Under each motor of a 0.7 kg quadcopter sits a skid that takes the scrapes of landing on grass and tarmac. It lies against the flat underside of a 6 mm thick arm, centred on the motor's axis, where the shaft needs a 6.5 mm opening. Four M3 motor screws stand on a 16 mm circle, at 45 degrees to the arm. Two opposite ones clamp the motor to the arm, with 6 mm washers and 5.7 mm heads that the skid must leave free. The other two are M3 × 12, pass through the skid, and must enter the motor 2.5 to 3.5 mm beyond the arm. The aircraft's next lowest point hangs 6 mm below the arm's underside. One skid may briefly carry the whole weight, 7 N plus shock. At four a kit, 16,000 are needed a year.

At 16,000 a year a mould pays, and PA6 is tough and slides well on rough ground.

A 2 mm flange follows the arm's end. From it a heel reaches 6.5 mm below the arm, which puts the ground 0.5 mm clear of the next lowest point, and a toe reaches 5 mm. Both are cored from the face against the arm, which evens out the walls and hides the hollows.

The two screws that hold the skid bear on seats 3 mm thick: 12 − 6 − 3 leaves 3 mm in the motor, the middle of the allowed range. Small bosses carry these seats, and the heads end well above the heel's sole. Round the other two screws 6.6 mm holes pass washer and head, so the motor's clamp never rests on nylon. The sides, cores and larger holes have draft for a straight pull.

The part in FreeCAD (millimetres):

```python
"""Skid."""

import math

import FreeCAD as App
import Part
from FreeCAD import Vector

SKID_H = 6.5
M3_MOULDED = 3.4
HEAD_ROOM = 6.6
DRAFT, CORE_R, ROOT_R = 1, 0.6, 0.4
MOTOR_PAD = [(-7.5, 12, 3), (-0.5, 9.8, 6), (7, 11.8, 3), (17.5, 3.5, 3)]  # about the motor's axis
MOTOR_PCD, SHAFT_ROOM = 16, 6.5  # motor standard 16 x 16: four M3, 16 apart across the axis
SKID_FLANGE, SKID_DRAFT = 2, 8
SKID_SEAT, SKID_BOSS_D, SKID_BOSS_H, SKID_BOSS_SLOPE = 3, 9.8, 3.5, 35  # the two screws through the skid enter the motor by 3, of the 3.5 allowed
SKID = [(-16, 7.5, 3)] + MOTOR_PAD
HEEL_ROOT, HEEL_SOLE = [(-15.6, 7.2, 3), (-7.5, 11.4, 3), (9, 5, 3)], [(-12.5, 4, 1), (-9.5, 5.5, 1.5), (-6.5, 2, 1.5)]
TOE_ROOT, TOE_SOLE, TOE_H = [(2, 5, 2), (8, 10.4, 3), (17.1, 3.3, 3)], [(11.5, 3, 0.6), (13, 4, 1), (15, 2, 1)], 5
HEEL_CORE, HEEL_CORE_DEEP = [(-13.3, 4.5, 1), (-10.2, 6, 1), (-9.7, 1.2, 1), (-5, 1.2, 1)], 3.2
TOE_CORE, TOE_CORE_DEEP = [(7.5, 1.2, 1), (10.2, 1.2, 1), (10.2, 5.3, 1), (14.3, 2.2, 1)], 2.6


def outline(corners, z=0, inset=0):
    """The edges of a flat outline through corners (x, y, radius), drawn in by inset."""
    if sum(a[0] * b[1] - a[1] * b[0] for a, b in zip(corners, corners[1:] + corners[:1])) < 0:
        corners = corners[::-1]
    arcs = []
    for before, (x, y, r), after in zip(corners[-1:] + corners[:-1], corners, corners[1:] + corners[:1]):
        corner = Vector(x, y, z)
        come = (corner - Vector(before[0], before[1], z)).normalize()
        go = (Vector(after[0], after[1], z) - corner).normalize()
        side = math.copysign(1, come.x * go.y - come.y * go.x)  # -1 at a hollow corner
        come_in, go_in = Vector(-come.y, come.x, 0), Vector(-go.y, go.x, 0)
        centre = corner - come * (r * math.tan(come.getAngle(go) / 2)) + come_in * (side * r)
        radius = r - side * inset
        arcs.append(
            Part.Arc(
                centre - come_in * (side * radius),
                centre + (corner - centre).normalize() * radius,
                centre - go_in * (side * radius),
            )
        )
    edges = []
    for arc, following in zip(arcs, arcs[1:] + arcs[:1]):
        edges.append(Part.LineSegment(arc.EndPoint, following.StartPoint).toShape())
        edges.append(following.toShape())
    return edges


def drafted(corners, height, angle=DRAFT):
    """A block on z = 0 that narrows toward height."""
    base = outline(corners)
    tip = outline(corners, height, abs(height) * math.tan(math.radians(angle)))
    faces = [Part.Face(Part.Wire(base)), Part.Face(Part.Wire(tip))]
    for low, high in zip(base, tip):
        a, b = low.Vertexes[0].Point, low.Vertexes[-1].Point
        c, d = high.Vertexes[-1].Point, high.Vertexes[0].Point
        if isinstance(low.Curve, Part.Circle):
            turn = math.degrees(low.LastParameter - low.FirstParameter)
            faces.append(Part.LineSegment(a, d).toShape().revolve(low.Curve.Center, low.Curve.Axis, turn))
        else:
            faces.append(Part.Face(Part.makePolygon([a, b, c, d, a])))
    return Part.makeSolid(Part.Shell(faces))


def about_x(half):
    return half + [(x, -y, r) for x, y, r in half[::-1] if y]


def cone_down(x, y, z, radius, height, angle):
    """A round block from z down that narrows by angle."""
    end = radius - height * math.tan(math.radians(angle))
    return Part.makeCone(radius, end, height, Vector(x, y, z), Vector(0, 0, -1))


MOTOR_HOLES = [
    (MOTOR_PCD / 2 * math.cos(math.radians(a)), MOTOR_PCD / 2 * math.sin(math.radians(a)))
    for a in (45, 135, 225, 315)
]
SKID_HOLES, CLAMP_HOLES = MOTOR_HOLES[::2], MOTOR_HOLES[1::2]


def head_pockets(seat):
    """Room for button heads that bear seat below z = 0."""
    pockets = []
    for x, y in SKID_HOLES:
        pocket = cone_down(x, y, -seat, HEAD_ROOM / 2, SKID_H, -DRAFT)
        rim = [e for e in pocket.Edges if e.CenterOfMass.z > -seat - 0.001]
        pockets.append(pocket.makeFillet(ROOT_R, rim))
    return pockets


skid = drafted(about_x(SKID), -SKID_FLANGE, SKID_DRAFT)
for root, sole, height in ((HEEL_ROOT, HEEL_SOLE, SKID_H), (TOE_ROOT, TOE_SOLE, TOE_H)):
    top = Part.Wire(outline(about_x(root), -SKID_FLANGE))
    bottom = Part.Wire(outline(about_x(sole), -height))
    skid = skid.fuse(Part.makeLoft([top, bottom], True))

for x, y in SKID_HOLES:
    skid = skid.fuse(cone_down(x, y, -SKID_FLANGE, SKID_BOSS_D / 2, SKID_BOSS_H - SKID_FLANGE, SKID_BOSS_SLOPE))
skid = skid.removeSplitter()

for core, deep in ((HEEL_CORE, HEEL_CORE_DEEP), (TOE_CORE, TOE_CORE_DEEP)):
    block = drafted(about_x(core), -deep)
    floor = [e for e in block.Edges if e.CenterOfMass.z < -deep + 0.001]
    skid = skid.cut(block.makeFillet(CORE_R, floor))

for pocket in head_pockets(SKID_SEAT):
    skid = skid.cut(pocket)
for x, y in SKID_HOLES:
    skid = skid.cut(Part.makeCylinder(M3_MOULDED / 2, SKID_H, Vector(x, y, -SKID_H)))

motor_room = [cone_down(0, 0, 0, SHAFT_ROOM / 2, SKID_H, -DRAFT)]
motor_room += [cone_down(x, y, 0, HEAD_ROOM / 2, SKID_H, -DRAFT) for x, y in CLAMP_HOLES]
for room in motor_room:
    skid = skid.cut(room)
result = skid.removeSplitter()
Part.show(result)
```
